Under every leg of a glass cutting line we need a piece that takes the thread of a levelling foot. The legs are steel tubes, 120 x 120 with an 8 mm wall, cut square at the bottom. Two pieces in each line go under a floor beam 120 wide instead, below a 24 mm hole for the stud. The foot has an M20 stud that must sit on the leg's centre line, and a locknut tightens against the piece from below. The worst leg puts about 13 kN on its foot, when the loader reaches out with the heaviest sheet. The floor is flat concrete with some oil and splinters. The piece is joined to the leg for good and painted with the frame. We need 720 a year.

The leg carries its load in its walls and the foot takes it at the centre, so this piece is a short, thick bridge between them.

- It is mild steel S235, which welds to the leg without special care. It is cut by laser, then drilled and tapped in a jig.
- At 120 x 120 it covers all four walls. The corners are rounded by 6.
- The thickness is 20, one diameter of M20 thread.
- Taken as a strip over the 104 mm opening, 13 kN bends it with 13,000 x 104 / 4 = 338 N m. Across the hole, 100 x 20² / 6 = 6670 mm³ remain, which gives 51 MPa. A 10 mm plate would reach 200 MPa and hold only half a diameter of thread.
- The hole goes right through, so the stud can rise into the hollow leg when the frame is lowered.

The model, in OpenSCAD:

```openscad
// Foot plate.

$fn = 96;

LEG = [120, 120, 8];
FOOT_PLATE_T = 20;
corner = 6;
hole_d = 20;
eps = 0.01;

module plate(size, thickness, corner) {
    linear_extrude(thickness)
        offset(r = corner)
            square([size[0] - 2 * corner, size[1] - 2 * corner], center = true);
}

difference() {
    plate([LEG[0], LEG[1]], FOOT_PLATE_T, corner);
    translate([0, 0, -eps])
        cylinder(h = FOOT_PLATE_T + 2 * eps, d = hole_d);
}
```
